A coolant distribution unit needs a tray under its pumps' wet ends, exchanger and pipes. Positions are from the cabinet's centre; y points to the rear.

- Side beams: inner faces at x = ±490 mm. The right one has two M5 threads at y = ±200, 35 mm above the tray's supports.
- Front: the wall of another pan at y = -251.5. Rear: a sill at y = 705, 18 mm higher than the supports. The tray comes in over this sill.
- Supports are level. Underneath, the strip from y = -280 to -20 is kept free for a drain.
- The drain is a welded threaded boss, 30 mm in diameter, with a 24.8 mm spigot.
- If the drain is blocked, the tray must hold the 22 l of the refill tank.
- It stands wet with water and glycol for long periods.
- 300 a year.

The tray may stand wet for years, and a scratch in paint would rust, so it is 304 stainless sheet, 1.5 mm thick. It is laser cut, folded up on all four sides, seal-welded at the corners and passivated.

It measures 978 x 950 mm. That leaves 2 mm of play between the beams and 1.5 mm to the front pan, and it can be lowered in over the rear sill.

The walls are 45 mm high. What counts is the lower edge of the screw holes, 32 mm up: below it the tray holds 0.975 x 0.947 m x 30.6 mm = 28 l, more than the 22 asked.

Two 5.8 mm holes in the right wall take the M5 screws, so the floor has no screw holes. The only hole there is the drain's, 25 mm wide, at x = 420 and y = -200, inside the free strip. The floor is flat without a fall, so a film of water stays after draining.

CAD program (OpenSCAD, mm):

```openscad
// Drip tray. Its origin is the middle of its underside, which lies at x = 1 and y = 225 from the cabinet's centre.

$fn = 96;

SKIN = 1.5;
CLEAR = 5.8;
UPRIGHT = [40, 40];
FLOOR = 92;  // top of the tray's supports, above the ground
BOSS_HOLE = 25;
UPRIGHT_X = 510;
INSIDE = 2 * UPRIGHT_X - UPRIGHT[0];
TRAY_Y = 225;
TRAY_L = 950;
TRAY_H = 45;
TRAY_PLAY = 2;
TRAY_SCREW_Z = FLOOR + 35;
TRAY_DRAIN = [420, -200];
TRAY_SCREW_Y = [-200, 200];

eps = 0.01;

// An edge on the x axis, folded toward +z from a sheet that lies toward -y; wings close a box's corners.
module flange(length, depth, t, wing = 0) {
    step = 360 / $fn;

    // the profile's foot reaches t into the sheet
    rotate([90, 0, 90])
        linear_extrude(height = length, center = true)
            polygon(concat(
                [[-3 * t, 0]],
                [for (a = [-90:step:0]) [-2 * t + 2 * t * cos(a), 2 * t + 2 * t * sin(a)]],
                [[0, depth], [-t, depth]],
                [for (a = [0:-step:-90]) [-2 * t + t * cos(a), 2 * t + t * sin(a)]],
                [[-3 * t, t]]
            ));

    translate([-length / 2 - wing, -t, 2 * t])
        cube([length + 2 * wing, t, depth - 2 * t]);
}

// A sheet with its face on z = 0 and its edges folded up all round.
module pan(w, h, depth, t = SKIN) {
    translate([-w / 2 + 2 * t, -h / 2 + 2 * t, 0])
        cube([w - 4 * t, h - 4 * t, t]);
    for (edge = [[0, w, h], [90, h, w], [180, w, h], [270, h, w]])
        rotate([0, 0, edge[0]])
            translate([0, edge[2] / 2, 0])
                flange(edge[1] - 4 * t, depth, t, t - 0.25);
}

module drain() {
    translate([TRAY_DRAIN[0] - TRAY_PLAY / 2, TRAY_DRAIN[1] - TRAY_Y, -eps])
        cylinder(d = BOSS_HOLE, h = SKIN + 2 * eps);
}

module screws() {
    for (y = TRAY_SCREW_Y)
        translate([(INSIDE - TRAY_PLAY) / 2 - SKIN - eps, y - TRAY_Y, TRAY_SCREW_Z - FLOOR])
            rotate([0, 90, 0])
                cylinder(d = CLEAR, h = SKIN + 2 * eps);
}

difference() {
    pan(INSIDE - TRAY_PLAY, TRAY_L, TRAY_H);  // the corners are seal-welded, but drawn open
    drain();
    screws();
}
```
